Cover for the electronics on top of a survey quadcopter, used outdoors in light rain. 300 a year.

Datum: body centre, nose to +y, z = 0 at the cover's rim, mm.
- The rim stands on a foam seal, 1 inside this plate edge (x, y, corner radius; mirror in x): (0, 175, 20), (38, 165.5, 100), (64, 155.5, 35), (134.5, 85, 15), (118, 0, 160), (134.5, -85, 15), (63, -156.5, 35), (32, -160, 100).
- Under it: a satellite receiver, 50 diameter, at y = -86 with its top at z = 60.5, which must receive through the cover; a flight controller, 44 x 84, at the centre, top at z = 31.5; a radio, 46 x 28, at y = 126, top at z = 11.
- Brackets with M3 nuts at the four 45° corner faces, 9 up, 150 from the centre, leaning in 4°, each behind a 1.5 rubber washer squeezed to 1.3.
- A tab at the tail with two M3 screws, 20 apart, 9 up.
- Height limit: z = 125.

Satellite reception rules out metal and carbon fibre. ABS sheet passes the signal, and vacuum forming needs one simple tool, which suits 300 covers of this size. Sunlight makes bare ABS brittle, so the cover is painted, with a paint free of metal.

Forming wants every side to lean inward towards the top. The skirt leans 4° over its first 14 mm, matching the nuts, and the sides lean further above it. The wall is 2.2 mm at the skirt. With the washer squeezed to 1.3 mm it fills the 3.5 mm between the skirt's outside and the brackets. The sheet thins as it stretches into the tool, so it must start thicker than 2.2 mm, and the roof comes out thinner than the even wall drawn here.

The roof peaks at 78 mm behind the middle and stays high over the receiver, then falls to the nose, where only the low radio needs room. A raised middle panel, with a step along each side and a crease outside it, stiffens the thin sheet without ribs. I draw the sheet into a hollow tool, so these edges come out crisp on the outside.

Six 3.4 mm holes are drilled square to the skirt after trimming: four at the corners and two at the tail.

The part in FreeCAD (millimetres):

```python
"""Canopy."""

import math
import FreeCAD as App
import Part
from FreeCAD import Vector

ARM_ANGLES = (45, -45, -135, 135)  # front right, rear right, rear left, front left
CLEAR = {3: 3.4, 4: 4.5}  # clearance holes
OUTLINE = [(0, 175, 20), (38, 165.5, 100), (64, 155.5, 35), (134.5, 85, 15), (118, 0, 160), (134.5, -85, 15), (63, -156.5, 35), (32, -160, 100)]  # right half: x, y, corner radius
CORNER_R = (OUTLINE[3][0] + OUTLINE[3][1]) / math.sqrt(2)  # the four faces that the arms leave
TAIL_R = -OUTLINE[-1][1]
CANOPY_WALL, SHELL_INSET, SKIRT_H, SKIRT_DRAFT = 2.2, 1, 14, 4
CANOPY_LEAN = [(30, 3), (47, 9), (64, 19), (81, 34)]  # height, and how far the side has leant in
ROOF = [  # y, crown height, ridge height, panel edge x and height, its step, shoulder crease x and height, haunch height
    (180, 21, 2, 68, 9, 1, 136, 0, -12), (137, 44, 2.5, 68, 31, 1.5, 136, 13, 0), (94, 59, 2.5, 67, 46, 5, 135, 20, 6),
    (51, 69, 2, 66, 57, 7, 128, 23, 10), (8, 75, 1.2, 65, 66, 7, 117, 30, 14), (-35, 78, 0.3, 64, 71, 7, 107, 38, 19),
    (-78, 77, 0.1, 62, 71, 7, 97, 43, 20), (-121, 67, 0.1, 60, 61, 7, 87, 39, 15), (-164, 32, 0.1, 57, 27, 5, 77, 14, -5)]
RIDGE_W, STEP_W, HAUNCH_STEP, ROOF_EDGE = 6, 6, (5, 7), 150
SKIRT_SCREW_H = 9  # above the canopy's rim
TAB_SCREWS = 20
LOFT_DEGREE = 8


def line(a, b):
    return Part.LineSegment(a, b).toShape()


def arc_through(a, b, c):
    return Part.Arc(a, b, c).toShape()


def rounded(corners):
    """A wire through corners (x, y, radius), each rounded."""
    arcs = []
    for a, b, c in zip(corners[-1:] + corners, corners, corners[1:] + corners[:1]):
        p = Vector(*b[:2])
        u, v = (Vector(*a[:2]) - p).normalize(), (Vector(*c[:2]) - p).normalize()
        half = u.getAngle(v) / 2
        arcs.append((p + u * (b[2] / math.tan(half)), p + (u + v).normalize() * (b[2] / math.sin(half) - b[2]), p + v * (b[2] / math.tan(half))))
    edges = [e for arc, after in zip(arcs, arcs[1:] + arcs[:1]) for e in (arc_through(*arc), line(arc[2], after[0]))]
    return Part.Wire(edges)


def both_sides(half):
    return half + [(-x, *rest) for x, *rest in half[::-1] if x]


def plan(inset=0.0, z=0.0):
    """The body's outline, set in all round, at a height."""
    corners, moved = both_sides(OUTLINE), []
    for a, b, c in zip(corners[-1:] + corners, corners, corners[1:] + corners[:1]):
        u, v = (Vector(*b[:2]) - Vector(*a[:2])).normalize(), (Vector(*c[:2]) - Vector(*b[:2])).normalize()
        p = Vector(*b[:2]) + Vector(u.y + v.y, -u.x - v.x, 0) * (inset / (1 + u.dot(v)))
        moved.append((p.x, p.y, b[2] * (1 - inset / CORNER_R)))
    return rounded(moved).translated(Vector(0, 0, z))


def roof_section(k, wall):
    """The roof across row k: ridge, middle panel, step, side facet, step, haunch."""
    def points(y, crown, ridge, xp, zp, step, xs, zs, ze):
        xh, zh = xs + HAUNCH_STEP[0], zs - HAUNCH_STEP[1]
        knots = [(0, crown), (RIDGE_W, crown - ridge), ((RIDGE_W + xp) / 2, (crown - ridge + zp) / 2 + 1.5), (xp, zp), (xp + STEP_W, zp - step),
                 ((xp + STEP_W + xs) / 2, (zp - step + zs) / 2 + 3), (xs, zs), (xh, zh), ((xh + ROOF_EDGE) / 2, (zh + ze) / 2 + 1), (ROOF_EDGE, ze)]
        return [Vector(x, y, z) for x, z in knots]

    right, fore, aft = (points(*ROOF[i]) for i in (k, max(k - 1, 0), min(k + 1, len(ROOF) - 1)))
    flip = lambda p: Vector(-p.x, p.y, p.z)
    chain, inward = [flip(right[1]), *right, right[-1] * 2 - right[-2]], []
    for a, b, c, f, r in zip(chain, right, chain[2:], fore, aft):
        u, v = (b - a).normalize(), (c - b).normalize()
        way = Vector(u.z + v.z, 0, -u.x - v.x) * (1 / (1 + u.dot(v)))
        inward.append(b + way * (wall * math.hypot(1, (f - r).dot(Vector(way).normalize()) / (f - r).y)))
    edges = []
    for p in (inward, [flip(q) for q in inward]):
        foot = Vector(p[9].x, p[9].y, -30)
        edges += [line(*p[:2]), arc_through(*p[1:4]), line(*p[3:5]), arc_through(*p[4:7]),
                  line(*p[6:8]), arc_through(*p[7:]), line(p[9], foot)]
    return Part.Wire(edges + [line(foot, flip(foot))])


def canopy_body(wall=0.0):
    """The canopy as a solid, or with a wall the room inside it. z = 0 at its rim."""
    slope, rings = math.tan(math.radians(SKIRT_DRAFT)), [(SKIRT_H, 0), *CANOPY_LEAN]
    leans = [slope] + [(b[1] - a[1]) / (b[0] - a[0]) for a, b in zip(rings, rings[2:] + rings[-1:])]
    roof = Part.makeLoft([roof_section(k, wall) for k in range(len(ROOF))], True, False, False, LOFT_DEGREE)
    body = Part.makeLoft([plan(SHELL_INSET + SKIRT_H * slope + inset + wall * math.hypot(1, lean), z) for (z, inset), lean in zip(rings, leans)],
                         True, False, False, LOFT_DEGREE)
    skirt = Part.makeLoft([plan(SHELL_INSET + z * slope + wall * math.hypot(1, slope), z) for z in (-4 * bool(wall), SKIRT_H)], True, True)
    return body.fuse(skirt).common(roof)


def skirt_seat(angle, reach, along=0.0):
    """A place on the outside of the canopy's skirt: z points out, y up."""
    tilt = math.radians(SKIRT_DRAFT)
    origin = Vector(reach - SHELL_INSET - SKIRT_SCREW_H * math.tan(tilt), along, SKIRT_SCREW_H)
    facing = App.Rotation(Vector(0, 1, 0), Vector(-math.sin(tilt), 0, math.cos(tilt)), Vector(math.cos(tilt), 0, math.sin(tilt)), "ZXY")
    return App.Placement(Vector(0, 0, 0), App.Rotation(Vector(0, 0, 1), angle)) * App.Placement(origin, facing)


CANOPY_SEATS = [skirt_seat(a, CORNER_R) for a in ARM_ANGLES]
TAB_SEATS = [skirt_seat(-90, TAIL_R, s * TAB_SCREWS / 2) for s in (1, -1)]

outside, room = canopy_body(), canopy_body(CANOPY_WALL)
canopy = outside.cut(room)
for seat in CANOPY_SEATS + TAB_SEATS:
    hole = Part.makeCylinder(CLEAR[3] / 2, 8, Vector(0, 0, -4))
    canopy = canopy.cut(hole.transformed(seat.toMatrix()))

result = canopy
Part.show(result)
```
